This holds a servo drive's electronics and terminals behind its motor. Datum: front face, underside, centreline (mm).

- Front: M3 screws from inside at ±22.2, 11.6 and 45.6 up; 3 mm pegs at ±22.2, 28.6 up; leads enter at −14.5, 28.6 up, a ribbon at 0, 38.6 up.
- Terminals go above the section ahead, 57.1 high.
- Board 48 × 78 slides in from behind, at 15.9 to 17.5 right, 4.7 to 82.7 up, and ends 43.7 back. Its front stands 4.3 ahead, below through the window to the motor and above in the terminal box; a notch from 52.2 to 63.1 up, 2.4 back, clears the wall between. Its heat bar brings 5 W to M3 points at 1 and −10.5, 8.7 up, 38.2 back.
- Rear cover: joint 45.2 back; M3 at ±24.8, 3.8 and 57.6 up.
- Lid: joint 86.2 up; M3 at ±25.1, 16 ahead and 41.7 back.
- Inner panel rests 61 up, M2.5 screws at ±22.4, 14 back.
- Cable plates drop into openings 41 wide, sills 61 up, front centre and left (12.5 back); grooves 2 wide, 1.5 deep, 1.5 behind the outside.
- IP54, earthed, 10,000 a year.

Grooves, rails and screw bosses in thin walls suit a zinc die casting, and passivated zinc stays conductive for the earth. Only the two joints, the rail ends and the threads are machined.

The shape follows two cores. One pulls to the rear and forms the board's room, with walls of 2.7 mm at the opening that thicken forward with the draft. The other pulls upward and forms the terminal box and both plate openings, so the grooves widen slightly toward the top.

The box reaches 19.5 mm ahead of the front face. Its underside is at 57.4 mm, 0.3 mm above the section below. Walls with a cable plate are 5 mm thick: lip, groove and backing.

Two rails run along the floor from the front wall to the heat bar. They spread the 5 W into floor and wall, and give the M3 threads 8.5 mm of depth. Shallow pockets thin the box's floor where it is solid.

The model, in build123d:

```python
"""Electronics housing."""

from functools import cache
from math import hypot, radians, tan
from build123d import *

WIDTH = 57.2
HEIGHT = 92.2
AXIS_Z = WIDTH / 2
STOCK = 0.4  # on cast faces that are machined
DRAFT, CORE_DRAFT = 1, 3
PITCH = {2: 0.4, 2.5: 0.45, 3: 0.5, 4: 0.7}
CLEAR = {2: 2.4, 2.5: 2.7, 3: 3.4, 4: 4.3}
DRILL_POINT = 140
CASE_HOLES = [(x * 22.2, y * 17) for x, y in ((1, 1), (-1, 1), (-1, -1), (1, -1))]
PEGS = [(22.2, 0), (-22.2, 0)]
PEG_D = 3
OVERHANG, HOUSING_L = 19.5, 45.2
LID_T = 6
HOUSING_H = HEIGHT - LID_T
BOX_UNDER, BOX_FLOOR, BOX_R, BOTTOM_R = 57.4, 61, 3, 1.5
WALL, FRONT_WALL, BOX_WALL, SLOT_WALL = 2.7, 2, 2.8, 5
FRAME_L, BRIDGE_T = 7.3, 3
LEDGE_X, LEDGE_UNDER = 20.5, 53.8
WINDOW_W, WINDOW_H, WINDOW_STEP = 36.8, 48.6, (6, 13.6)
POCKET_XS, POCKET_Y, POCKET_W, POCKET_DEPTH = (-14, 0, 14), -7, 11, 1.6
COVER_SCREW_X, COVER_SCREW_ZS, BOSS_R = 24.8, (3.8, 57.6), 3.8
COVER_HOLES = [(x, z) for z in COVER_SCREW_ZS for x in (-COVER_SCREW_X, COVER_SCREW_X)]
LID_SCREW_IN = 3.5
LID_HOLES = [(x * (WIDTH / 2 - LID_SCREW_IN), y) for y in (LID_SCREW_IN - OVERHANG, HOUSING_L - LID_SCREW_IN) for x in (-1, 1)]
HOUSING_THREAD = 8.5
RAIL_XS, RAIL_W, RAIL_FACE_Z = (1, -10.5), 6.2, 4.2  # two rails on the floor carry the heat bar
PANEL_HOLES = [(-22.4, 14), (22.4, 14)]
PLATE_W = 47
PLATE_H = 30
PLATE_Z = 72.7
SIDE_PLATE_Y = 12.5
OPENING_W, OPENING_R, LIP_T, GROOVE_W, GROOVE_DEPTH = 41, 3, 1.5, 2, 1.5
GROOVE_DRAFT = 0.3
BOARD_REAR = 43.7
BOARD_Z = 4.7
BAR_MID = 20.5
BAR_L = 40
TAB_T = 5
FET_ROW = 4
RAIL_Z, RAIL_END = BOARD_Z + FET_ROW, BOARD_REAR - BAR_MID + BAR_L / 2 - TAB_T
REARWARD = Plane((0, 0, 0), x_dir=(-1, 0, 0), z_dir=(0, 1, 0)).location
LEFTWARD = Plane((0, 0, 0), x_dir=(0, -1, 0), z_dir=(-1, 0, 0)).location
PLATE_SLOTS = [Pos(0, -OVERHANG, PLATE_Z) * Plane.XZ.location, Pos(-WIDTH / 2, SIDE_PLATE_Y, PLATE_Z) * LEFTWARD]


def slope(length, angle=DRAFT):
    return length * tan(radians(angle))


def drafted(sketch, start, end, angle=DRAFT):
    """The sketch at height start, narrowing toward height end."""
    with BuildPart() as prism:
        extrude(sketch, amount=end - start, dir=(0, 0, 1))
        sides = [f for f in prism.faces() if abs(f.normal_at().Z) < 0.5]
        draft(sides, Plane.XY, angle if end > start else -angle)
    return prism.part.moved(Pos(0, 0, start))


def turned(*profile):
    """A solid of revolution about z through (radius, z) points."""
    with BuildPart() as solid:
        with BuildSketch(Plane.XZ):
            Polygon(*profile, align=None)
        revolve(axis=Axis.Z)
    return solid.part


def pin(d, start, end, angle=CORE_DRAFT):
    """A round boss or core, d across at height start, narrowing toward height end."""
    return turned((0, start), (d / 2, start), (d / 2 - slope(abs(end - start), angle), end), (0, end))


def blind_hole(d, depth, drill, room):
    """A hole down from z = 0: d to depth, then the drill's size for room, then its point."""
    floor = -depth - room
    return turned((0, 0), (d / 2, 0), (d / 2, -depth), (drill / 2, -depth), (drill / 2, floor), (0, floor - point(drill)))


def point(drill):
    return drill / 2 / tan(radians(DRILL_POINT / 2))


def tapped_hole(d, depth):
    return blind_hole(d, depth, d - PITCH[d], 3 * PITCH[d])


def patch(x0, y0, x1, y1, radius=0):
    """A rectangle from corner to corner."""
    with BuildSketch() as sketch:
        with Locations(((x0 + x1) / 2, (y0 + y1) / 2)):
            Rectangle(abs(x1 - x0), abs(y1 - y0))
        if radius:
            fillet(sketch.vertices(), radius)
    return sketch.sketch


def u_outline(grow, top):
    """A plate slot's opening, about the plate's middle, wider and deeper by grow."""
    half, sill = OPENING_W / 2 + grow, BOX_FLOOR - PLATE_Z - grow
    lean = slope(top - sill)
    with BuildSketch() as sketch:
        Polygon((-half + lean, sill), (half - lean, sill), (half, top), (-half, top), align=None)
        fillet(sketch.vertices().group_by(Axis.Y)[0], OPENING_R + grow)
    return sketch.sketch


def groove_wedge(front=0, back=0):
    """The room between the flanks of a plate's groove, which part toward the top; front and back move a flank outward of the wall."""
    low, top = -PLATE_H / 2, PLATE_H / 2
    lean = slope(PLATE_H / 2, GROOVE_DRAFT)
    outer, inner = front - LIP_T, back - LIP_T - GROOVE_W
    with BuildPart() as part:
        with BuildSketch(Plane.YZ):
            Polygon((low, inner + lean), (top, inner - lean), (top, outer + lean), (low, outer - lean), align=None)
        extrude(amount=PLATE_W, both=True)
    return part.part


def plate_slot():
    """The opening through a wall and the groove round it; z points out of the wall."""
    top = HOUSING_H + STOCK - PLATE_Z
    with BuildPart() as part:
        add(groove_wedge())
        extrude(u_outline(GROOVE_DEPTH, top), amount=-SLOT_WALL, mode=Mode.INTERSECT)
        extrude(u_outline(0, top), amount=-SLOT_WALL - 1)
    return part.part


@cache
def box_core():
    """What the top slide forms: the connector box's room, both plate slots and the floor's pockets."""
    right, front, rear = WIDTH / 2 - BOX_WALL, SLOT_WALL - OVERHANG, HOUSING_L - FRAME_L
    left, post_x, post_y = SLOT_WALL - WIDTH / 2, WIDTH / 2 - FRAME_L, FRAME_L - OVERHANG
    with BuildSketch() as room:
        Polygon((-post_x + 0.5, front), (post_x, front), (post_x + 2, post_y), (right, post_y), (right, rear), (left, rear), (left, post_y + 0.5), align=None)
        fillet(room.vertices(), 1)
    with BuildPart() as part:
        add(drafted(room.sketch, HOUSING_H + STOCK, BOX_FLOOR, 1.2))
        with Locations(*PLATE_SLOTS):
            add(plate_slot())
        with Locations(*[(x, POCKET_Y) for x in POCKET_XS]):
            add(drafted(patch(-POCKET_W / 2, -POCKET_W / 2, POCKET_W / 2, POCKET_W / 2, 2), BOX_FLOOR, BOX_FLOOR - POCKET_DEPTH, 5))
    return part.part


@cache
def case_core():
    """What the rear core forms: the boards' room between screw bosses, rails and ledges, and the window to the motor."""
    side, boss_x, boss_z = WIDTH / 2 - WALL, COVER_SCREW_X - BOSS_R, COVER_SCREW_ZS[0] + BOSS_R
    half = [(boss_x, WALL), (boss_x, boss_z), (side, boss_z), (side, LEDGE_UNDER), (LEDGE_X, LEDGE_UNDER), (LEDGE_X, HOUSING_H - BRIDGE_T)]
    with BuildSketch() as room:
        Polygon(*half, *[(-x, z) for x, z in reversed(half)], align=None)
        fillet([v for v in room.vertices() if abs(v.X) > LEDGE_X - 1 and hypot(abs(v.X) - boss_x, v.Y - boss_z) > 1], 1)
        fillet([v for v in room.vertices() if hypot(abs(v.X) - boss_x, v.Y - boss_z) < 1], BOSS_R)
    with BuildSketch() as window:
        add(patch(-WINDOW_W / 2, AXIS_Z - WINDOW_H / 2, WINDOW_W / 2, AXIS_Z + WINDOW_H / 2))
        add(patch(-WINDOW_W, 0, *WINDOW_STEP), mode=Mode.SUBTRACT)
        fillet(window.vertices(), 0.8)
    rail = patch(-RAIL_W / 2, -RAIL_Z, RAIL_W / 2, RAIL_Z + RAIL_W / 2, RAIL_W / 2 - 0.1)
    with BuildPart() as part:
        with Locations(Plane.XZ):
            add(drafted(room.sketch, -HOUSING_L - STOCK, -FRONT_WALL))
            add(drafted(window.sketch, -FRONT_WALL, 0, CORE_DRAFT))
            with Locations(*[(x, 0) for x in RAIL_XS]):
                add(drafted(rail, -RAIL_END - STOCK, -FRONT_WALL, -DRAFT), mode=Mode.SUBTRACT)
        with Locations(*[Pos(x, 0, AXIS_Z + z) * REARWARD for x, z in CASE_HOLES]):
            add(pin(CLEAR[3] + 0.2, FRONT_WALL, 0))
        with Locations(*[Pos(x, 0, AXIS_Z + z) * REARWARD for x, z in PEGS]):
            add(pin(PEG_D + 0.4, FRONT_WALL, 0))
    return part.part


@cache
def housing_casting():
    back, top = HOUSING_L + STOCK, HOUSING_H + STOCK
    with BuildPart() as part:
        with BuildSketch(Plane.YZ):
            Polygon((0, slope(back, 0.6)), (back, 0), (back, top), (-OVERHANG, top), (-OVERHANG, BOX_UNDER + slope(OVERHANG)), (0, BOX_UNDER), align=None)
        extrude(amount=WIDTH / 2, both=True)
        fillet(part.edges().filter_by(Axis.X).sort_by_distance((0, 0, BOX_UNDER))[0], 0.5)
        fillet(part.edges().filter_by(Axis.Z).group_by(Axis.Y)[0], BOX_R)
        fillet([e for e in part.faces().sort_by(Axis.Z)[0].edges() if abs(e.center().X) > 1], BOTTOM_R)
        add(case_core(), mode=Mode.SUBTRACT)
        add(box_core(), mode=Mode.SUBTRACT)
    return part.part


with BuildPart() as part:
    add(housing_casting())
    # lid joint, cover joint and the ends of the rails
    split(bisect_by=Plane.XY.offset(HOUSING_H), keep=Keep.BOTTOM)
    split(bisect_by=Plane.XZ.offset(-HOUSING_L), keep=Keep.TOP)
    with BuildSketch(Plane.XY.offset(RAIL_FACE_Z)):
        add(patch(min(RAIL_XS) - RAIL_W, RAIL_END, max(RAIL_XS) + RAIL_W, HOUSING_L))
    extrude(amount=RAIL_Z, mode=Mode.SUBTRACT)
    with Locations(*[(x, y, HOUSING_H) for x, y in LID_HOLES], *[Pos(x, HOUSING_L, z) * REARWARD for x, z in COVER_HOLES],
                   *[Pos(x, RAIL_END, RAIL_Z) * REARWARD for x in RAIL_XS]):
        add(tapped_hole(3, HOUSING_THREAD), mode=Mode.SUBTRACT)
    with Locations(*[(x, y, BOX_FLOOR) for x, y in PANEL_HOLES]):
        add(pin(2.5, 0, LEDGE_UNDER - BOX_FLOOR - 2, 0), mode=Mode.SUBTRACT)

result = part.part
```
